A toy quadcopter receives its remote's 2.4 GHz signal through this piece, which stands on the flight board under a plastic dome. Datum: the board's top face is z 0, its centre x 0, y 0, mm.
- Board: 0.8 thick, with a 0.7 plated hole at (-12.9, 12.5) to solder into.
- Dome: inside is a ball of radius 24.9, centred 0.4 above the board's centre.
- Motor leads loop up to z 9.9 over the board; keep clear of them.
- Reach: 50 m in the open.
- It must keep its shape in a knock, with no other support.
- Yearly need: 200,000.

A quarter wave at 2.4 GHz is about 31 mm, and a plain wire of that length is enough. Above the hole the dome leaves only about 17.5 mm, so the wire can't stand straight.

I use 0.5 mm copper, which solders well and holds its own shape, cut and bent once on a wire bender. It rises 9 mm, turns through a 3 mm radius and runs on level for 17.3 mm. With 4.7 mm in the bend that makes 31 mm over the board. The level part lies 12 mm up, nearly 2 mm clear of the lead loops, and can point across the board, where the dome is highest.

A further 1.5 mm goes down through the hole and stands 0.7 mm out below for the solder. The reach has to be tested in the finished craft.

CAD program (CadQuery, mm):

```python
"""Aerial. z = 0 is the board's top; x = 0, y = 0 is the centre of its hole in the board, not the board's centre."""

import cadquery as cq

AERIAL_D = 0.5
AERIAL_TAIL, AERIAL_RISE, AERIAL_BEND_R, AERIAL_RUN = 1.5, 9, 3, 17.3  # 31 over the board, a quarter wave

path = (
    cq.Workplane("XZ")
    .moveTo(0, -AERIAL_TAIL)
    .lineTo(0, AERIAL_RISE)
    .tangentArcPoint((AERIAL_BEND_R, AERIAL_BEND_R))
    .lineTo(AERIAL_BEND_R + AERIAL_RUN, AERIAL_RISE + AERIAL_BEND_R)
)

aerial = cq.Workplane("XY").workplane(offset=-AERIAL_TAIL).circle(AERIAL_D / 2).sweep(path)

result = aerial
```
